Along each side of a heavy transfer cart, a girder joins the outer ends of the cross members and holds up the deck's edge. The cross members are 200 mm deep, with their tops under the deck at 784 mm above the floor, and they end 1332 mm from the cart's centre line. Upright posts for the side covers stand against the girder's outside, with their inner faces 1407 mm from the centre line. The end plates stand 5488 mm apart. The worst load is a die's foot, 200 mm wide and 123 kN, on the deck's edge above a wheel, where the supports are 800 mm apart. Indoors, painted with the frame; 60 a year.

A stock channel of 200 × 75 × 9 mm does this with one saw cut at each end. Its back faces inward, so every cross member butts against a flat face of its own depth. Its toes face outward and reach the posts without packing.

A foot midway between supports gives 123 kN × (800/4 − 200/8) mm = 21.5 kN m. The section modulus is about 168 cm³, so the stress is 128 MPa if the girder carries the foot alone, well inside S355. Over longer lengths it works together with the cross members and the deck, which a loaded frame must confirm. It runs in one 5488 mm length, so there is no splice to weld.

The model, in CadQuery:

```python
"""Side girder. It lies along Z, from one end plate at z = 0; X runs over its depth, from the middle. Its back is on y = 0, and +Y points out of the cart."""

import cadquery as cq

LENGTH = 5500
END_T = 6
FRAME_L = LENGTH - 2 * END_T
BEAM_DEPTH = 200
CHANNEL = (BEAM_DEPTH, 75, 9)

w, h, wall = CHANNEL
bar = (
    cq.Workplane("XY")
    .polyline([
        (w / 2, 0),
        (w / 2, h),
        (w / 2 - wall, h),
        (w / 2 - wall, wall),
        (-w / 2 + wall, wall),
        (-w / 2 + wall, h),
        (-w / 2, h),
        (-w / 2, 0),
    ])
    .close()
    .extrude(FRAME_L)
)

result = bar
```
